Seven fixed heater rods pass through seven turning rollers and need holding at both ends. The same piece must serve either end: 6,000 a year.

Heights count from the roller axes, x outward from the wall's food face. The axes have 38.1 mm pitch.

- Three M4 studs at 0 and ±114.3 mm, height −38, on a plate whose face is at x 2.3.
- The rollers' thrust rings end at x 21.8 and need a stop with 0.2 mm of play.
- Rods: 8 mm, 0.1 kg each, with a flange screw M4 level with the axis and 19.05 mm beside it.
- At ±38.1 and ±76.2 mm a sensor sleeve that reaches 8.7 mm to one side of the axis enters the roller, between heights −7 and −11.5. Its M4 screw is 19.05 mm beside the axis, height −18.5.
- A chain guide strip, 12 × 280 × 0.8 mm, hangs over the chain at x 13.4, underside at 19.6 and adjustable by 1 mm; M4 screws at ±132 mm. The chain may push it up with about 125 N.

The push of the chain sets the stiffness, and everything else is holes. I fold a channel from 1.5 mm stainless 430: laser and press brake, no tooling. It is symmetrical where it bolts on, so it turns round for the other end.

The web's inner face stands at x 22, which gives the thrust rings their 0.2 mm. Above, the web turns into a roof 16 mm deep that backs the guide strip along its 280 mm and stiffens the web.

Below, three legs 18 mm wide step in to the studs. Their slots allow 1 mm up or down, to set the gap over the chain with a feeler.

Heater holes are 8.6 mm, so the rods can slide as they grow. Four openings 19 mm wide begin 6.5 mm under the axes and run out through the web's lower edge, for the sensors. Screws go into clinch nuts in 5.4 mm holes. The deflection under 125 N is still to be tested.

The model, in FreeCAD:

```python
"""Heater support. Its z counts from 124 mm below the roller axes, its x from the wall's food face and its y from the middle roller."""

from math import radians, sin
import FreeCAD as App
import Part
from FreeCAD import Vector

SHEET = 0.8
PLATE = 1.5
FLANGE_HOLE = 9
NUT_HOLE = 5.4
CLEAR = 4.5
ROLLERS = 7
ROLLER_D = 25
ROLLER_PITCH = 38.1
ROLLER_FIRST = 66
ROLLER_Z = 124
CHAIN_PITCH = 6.35
CHAIN_H = 5.8
TEETH = 16
TOOTH_W = 2.8
SPROCKET_X = 12
ROLLER_Y = [ROLLER_FIRST + ROLLER_PITCH * i for i in range(ROLLERS)]
BANK = ROLLER_Y[-1] - ROLLER_Y[0]
BANK_Y = ROLLER_FIRST + BANK / 2
PITCH_R = CHAIN_PITCH / 2 / sin(radians(180 / TEETH))
CHAIN_X = SPROCKET_X + TOOTH_W / 2
SUPPORT_X, SUPPORT_L, SUPPORT_LEG, SUPPORT_LOW, SUPPORT_KNEE = 22, 280, 18, 79, 95
GUIDE_GAP, GUIDE_W, ADJUST = 0.4, 12, 2
HEATER_HOLE = 8.6
LUG_REACH = ROLLER_PITCH / 2
PROBE_SCREW = (LUG_REACH, -18.5)
PROBE_SLOT = (19, -6.5)
SUPPORT_FOOT, SUPPORT_OUT = SHEET + 2 * PLATE, SUPPORT_X + PLATE
GUIDE_Z = ROLLER_Z + PITCH_R + CHAIN_H / 2 + GUIDE_GAP
ROOF_Z = GUIDE_Z + SHEET + PLATE
PROBES = [ROLLER_Y[i] for i in (1, 5, 2, 4)]
SUPPORT_STUDS = [(i * BANK / 2, SUPPORT_KNEE - FLANGE_HOLE) for i in (-1, 0, 1)]
GUIDE_SCREWS = [(CHAIN_X, side * (SUPPORT_L / 2 - 8)) for side in (-1, 1)]


def cross_hole(y, z, diameter):
    return Part.makeCylinder(diameter / 2, SUPPORT_OUT, Vector(0, y, z), Vector(1, 0, 0))


def stud_slot(y, z):
    r, h = CLEAR / 2, ADJUST / 2
    a, b = Vector(0, y - r, z - h), Vector(0, y + r, z - h)
    c, d = Vector(0, y + r, z + h), Vector(0, y - r, z + h)
    wire = Part.Wire([
        Part.Arc(a, Vector(0, y, z - h - r), b).toShape(),
        Part.LineSegment(b, c).toShape(),
        Part.Arc(c, Vector(0, y, z + h + r), d).toShape(),
        Part.LineSegment(d, a).toShape(),
    ])
    return Part.Face(wire).extrude(Vector(SUPPORT_OUT, 0, 0))


def probe_slot(y):
    width, top = PROBE_SLOT
    box = Part.makeBox(
        SUPPORT_OUT, width, ROLLER_D,
        Vector(0, y - width / 2, ROLLER_Z + top - ROLLER_D),
    )
    edges = [e for e in box.Edges if e.BoundBox.XLength > SUPPORT_OUT / 2]
    return box.makeFillet(1, edges)


section = [
    (SUPPORT_FOOT, SUPPORT_LOW),
    (SUPPORT_FOOT, SUPPORT_KNEE),
    (SUPPORT_OUT, SUPPORT_KNEE),
    (SUPPORT_OUT, ROOF_Z),
    (CHAIN_X - GUIDE_W / 2, ROOF_Z),
    (CHAIN_X - GUIDE_W / 2, ROOF_Z - PLATE),
    (SUPPORT_X, ROOF_Z - PLATE),
    (SUPPORT_X, SUPPORT_KNEE + PLATE),
    (SUPPORT_FOOT - PLATE, SUPPORT_KNEE + PLATE),
    (SUPPORT_FOOT - PLATE, SUPPORT_LOW),
]
inside = [section[1], section[6], section[7]]
outside = [section[2], section[3], section[8]]

outline = Part.makePolygon([Vector(x, -SUPPORT_L / 2, z) for x, z in section + section[:1]])
support = Part.Face(outline).extrude(Vector(0, SUPPORT_L, 0))
for corners, radius in ((inside, PLATE), (outside, 2 * PLATE)):
    for x, z in corners:
        corner = Vector(x, 0, z)
        edge = min(support.Edges, key=lambda e: e.CenterOfMass.distanceToPoint(corner))
        support = support.makeFillet(radius, [edge])

bank = [(i - (ROLLERS - 1) / 2) * ROLLER_PITCH for i in range(ROLLERS)]
probes = [BANK_Y - y for y in PROBES]

window_w = BANK / 2 - SUPPORT_LEG
windows = [
    Part.makeBox(
        SUPPORT_OUT, window_w, SUPPORT_KNEE + 4,
        Vector(0, i * BANK / 2 - window_w / 2, 0),
    )
    for i in (-1.5, -0.5, 0.5, 1.5)
]
stud_slots = [stud_slot(y, z) for y, z in SUPPORT_STUDS]
heater_holes = [cross_hole(y, ROLLER_Z, HEATER_HOLE) for y in bank]
lug_holes = [cross_hole(y + LUG_REACH, ROLLER_Z, NUT_HOLE) for y in bank]
probe_slots = [probe_slot(y) for y in probes]
probe_holes = [
    cross_hole(y + PROBE_SCREW[0], ROLLER_Z + PROBE_SCREW[1], NUT_HOLE) for y in probes
]
guide_holes = [
    Part.makeCylinder(NUT_HOLE / 2, SUPPORT_OUT, Vector(x, y, GUIDE_Z))
    for x, y in GUIDE_SCREWS
]

result = support
for cutters in (
    windows,
    stud_slots,
    heater_holes,
    lug_holes,
    probe_slots,
    probe_holes,
    guide_holes,
):
    result = result.cut(cutters)
result = result.removeSplitter()
Part.show(result)
```
